The customer's tool bolts to this part, the outer end of a robot collision sensor. It is removable from the stem below. Heights are from the stem's joint face; +x is the home mark.

1. A split clamp ring holds it. The ring's groove has a flank at 20 degrees to the joint, 0.9 mm above it at 19.5 mm diameter; groove root 20.2, bore 16.5. The ring is 30 mm across and reaches up to 2.65.
2. Two hardened dowels are fixed in this part and enter the stem: 3 x 12 mm at x = -5.5, standing out 4.15, and 4 x 10 mm at x = 4.5, standing out 5.
3. Blank tool face, at least 36 mm across, no higher than 9 mm, for the customer to drill.
4. Loads on that face: 615 N down, 525 N sideways, 10.1 N m of twist.
5. The home position must be readable from the side.
6. Dry, dusty shop; 600 a year.

The plate is a disc on a short hub, turned from 7075-T6: strong, light at the end of a robot, and easy for the customer to drill and tap.

The hub's flange is 19.5 mm across with a 0.9 mm rim and a 20 degree flank to match the ring. Its 16 mm neck clears the ring's bore by 0.25 mm. The plate starts at 2.85, which leaves 0.2 mm over the ring, so the clamp closes on the flanks and nowhere else.

The plate is 40.5 mm across and 5 mm thick, with 39.7 mm of flat tool face 7.85 mm above the joint. The 3 mm dowel has exactly that length inside and ends flush. The 4 mm hole stays blind.

Twist loads each dowel with at most 10.1 N m / 10 mm = 1010 N. Both holes are reamed 0.02 mm under size for a press fit. A shallow groove down the rim at +x shows the home position. The part is anodised after milling, with both dowel holes plugged: a film of 0.01 mm would narrow them by about as much and tighten the press fit.

The model, in CadQuery:

```python
"""Tool plate. The hub's face lies on z = 0, and +x is the alignment line. The user drills the blank face for the tool."""

import math
import cadquery as cq

LEAD = 0.3  # lead-in on bores and spigots
DOWEL_PRESS = -0.02
REAM_SHORT = 0.6  # a blind hole is drilled so much deeper than it is reamed
NECK_D = 16
FLANGE_D, FLANGE_T, FLANK = 19.5, 0.9, 20  # the tapered flanges in the clamp
HEIGHT = 32.5
PLATE_D, PLATE_T, PLATE_EDGE = 40.5, 5, 0.4
PLATE_MARK_D, PLATE_MARK_DEPTH = 1.5, 0.3  # the round of the alignment line on its rim
LONG_DOWEL_X, LONG_DOWEL_D, LONG_DOWEL_L = -5.5, 3, 12  # along the alignment line; it ends flush with the tool face
SHORT_DOWEL_X, SHORT_DOWEL_D, SHORT_DOWEL_L = 4.5, 4, 10
CLAMP_H = 5.3  # the clamp ring's height
CLAMP_CLEAR = 0.2  # under the plate
CLAMP_Z = HEIGHT - PLATE_T - CLAMP_CLEAR - CLAMP_H / 2
HUB_H = HEIGHT - PLATE_T - CLAMP_Z
PLATE_DOWELS = [(LONG_DOWEL_X, LONG_DOWEL_D, LONG_DOWEL_L, HUB_H + PLATE_T), (SHORT_DOWEL_X, SHORT_DOWEL_D, SHORT_DOWEL_L, SHORT_DOWEL_L / 2)]  # last: length in the plate


def flank_z(d):
    """Distance of a clamp flank from the joint face, at diameter d."""
    return FLANGE_T + (FLANGE_D - d) / 2 * math.tan(math.radians(FLANK))


r, top = PLATE_D / 2, HUB_H + PLATE_T
plate = (
    cq.Workplane("XZ")
    .polyline([
        (0, 0), (FLANGE_D / 2 - LEAD, 0), (FLANGE_D / 2, LEAD), (FLANGE_D / 2, FLANGE_T), (NECK_D / 2, flank_z(NECK_D)), (NECK_D / 2, HUB_H),
        (r - PLATE_EDGE, HUB_H), (r, HUB_H + PLATE_EDGE), (r, top - PLATE_EDGE), (r - PLATE_EDGE, top), (0, top)])
    .close()
    .revolve(360, (0, 0, 0), (0, 1, 0))
)

hub_face = cq.Workplane(cq.Plane(origin=(0, 0, 0), xDir=(1, 0, 0), normal=(0, 0, -1)))
for x, d, _, in_plate in PLATE_DOWELS:
    plate = (
        plate.copyWorkplane(hub_face)
        .pushPoints([(x, 0)])
        .cskHole(d + DOWEL_PRESS, d + 2 * LEAD, 90, depth=in_plate + 2 * REAM_SHORT)
    )

mark = (
    cq.Workplane("XY", origin=(r - PLATE_MARK_DEPTH + PLATE_MARK_D / 2, 0, HUB_H))
    .circle(PLATE_MARK_D / 2)
    .extrude(PLATE_T)
)
plate = plate.cut(mark)  # alignment line

result = plate
```
